We need the bottom of a garnet hopper that rides on a cutting head.

The hopper above it is a 2 mm stainless shell, open at the rear against a flat back plate. In plan it is 372 wide and 252 deep outside, with the two front corners cut off by 80 x 80. Your part closes its lower edge and is welded to shell and back plate. An outlet tube of 25 x 2 leaves straight down, on the centre line, 62 in front of the back plate. Round it a sheet U, 270 wide and 134 deep outside, is welded under your part, against the back plate.

A clamp on a high-pressure water line begins 57 mm below the shell's lower edge, so stay above that. The full load is 58 kg of dry garnet, 350 mm deep. At least 40 kg must run out unaided. Twenty a year.

Room decides the shape. Slopes of 45 degrees right down to the outlet would need some 180 mm of depth, and there are 57. So I slope only the rim: five flaps at 45 degrees round a flat floor, 46 mm deep in all. Of these, 42 hang below the shell's edge, which leaves 15 to the clamp.

The floor is about 275 x 203 mm, just wide enough for the U below, and garnet will stand on it at its own angle. That keeps back up to 14 kg, so some 44 kg run out.

It is one laser-cut blank of 2 mm 304 with five bends. The flaps widen upward, so that they meet in four seams for welding. Their upper edges fit just inside the shell. Under 6.8 kPa of garnet the floor sees about 32 MPa.

The outlet hole is 21 mm, equal to the tube's bore, so the tube butts underneath without a ledge.

The part in CadQuery (millimetres):

```python
"""Hopper funnel. Its origin lies on the back plate's front face, on the centre line, at the floor's underside, 42 below the shell's lower edge; y runs to the rear, z up."""

import math
import cadquery as cq

UP = cq.Vector(0, 0, 1)
SKIN, THICK_SKIN = 2, 3  # funnel, shell and outlet tube; back plate
BEND_RADIUS = 2  # inside

GUIDE_TOP = 30
Z_PLATE_Y = 655
RISER_T = 25
SLIDE_BACK = Z_PLATE_Y - GUIDE_TOP - RISER_T
SLIDE_T = 15
SLIDE_Y = SLIDE_BACK - SLIDE_T
HOPPER_W = 372
HOPPER_FRONT = 330
HOPPER_CORNER = 80
FUNNEL = 45
HOPPER_BACK = SLIDE_Y - THICK_SKIN
OUTLET = 25
OUTLET_Y = 520


def hopper_plan(inset=0):
    """The hopper's left side, front and right side, moved inwards by the inset."""
    half, deep = HOPPER_W / 2, HOPPER_BACK - HOPPER_FRONT
    corner = HOPPER_CORNER + inset * math.tan(math.radians(22.5))
    left = [(inset - half, 0), (inset - half, corner - deep), (corner - half, inset - deep)]
    return left + [(-x, y) for x, y in left[::-1]]


def flap(a, b, t, length, angle, spread):
    """A flange on a sheet's edge from a to b, which is where its bend begins on the outer face."""
    turn, r = math.radians(angle), BEND_RADIUS + t
    setback, out = r * math.tan(turn / 2), (b - a).cross(UP).normalized()

    def on_bend(radius, at):
        return radius * math.sin(at), r - radius * math.cos(at)

    bend = (
        cq.Workplane(cq.Plane(origin=b, xDir=out, normal=a - b))
        .moveTo(-1, 0)
        .lineTo(0, 0)
        .threePointArc(on_bend(r, turn / 2), on_bend(r, turn))
        .lineTo(*on_bend(BEND_RADIUS, turn))
        .threePointArc(on_bend(BEND_RADIUS, turn / 2), (0, t))
        .lineTo(-1, t)
        .close()
        .extrude((b - a).Length)
    )
    # wider at its free edge, at a and at b
    way, wide, flat = out * math.cos(turn) + UP * math.sin(turn), (b - a).Length, length - setback
    plate = (
        cq.Workplane(cq.Plane(origin=b + (out + way) * setback, xDir=a - b, normal=(a - b).cross(way)))
        .polyline([(0, 0), (wide, 0), (wide + spread[0], flat), (-spread[1], flat)])
        .close()
        .extrude(t)
    )
    return bend.union(plate)


setback = (BEND_RADIUS + SKIN) * math.tan(math.radians(22.5))
floor = hopper_plan(SKIN + FUNNEL + setback)
spread = (FUNNEL + setback) * math.tan(math.radians(22.5))

funnel = (
    cq.Workplane("XY")
    .polyline(floor)
    .close()
    .moveTo(0, OUTLET_Y - HOPPER_BACK)
    .circle(OUTLET / 2 - SKIN)
    .extrude(SKIN)
)
corners = [cq.Vector(x, y, 0) for x, y in floor]
for k, (a, b) in enumerate(zip(corners, corners[1:])):
    relief = (b - a).normalized() * (SKIN / 2)
    funnel = funnel.union(
        flap(
            a + relief * (k > 0),
            b - relief * (k < 4),
            SKIN,
            FUNNEL * math.sqrt(2),
            45,
            spread=(spread * (k > 0), spread * (k < 4)),
        )
    )

result = funnel
```
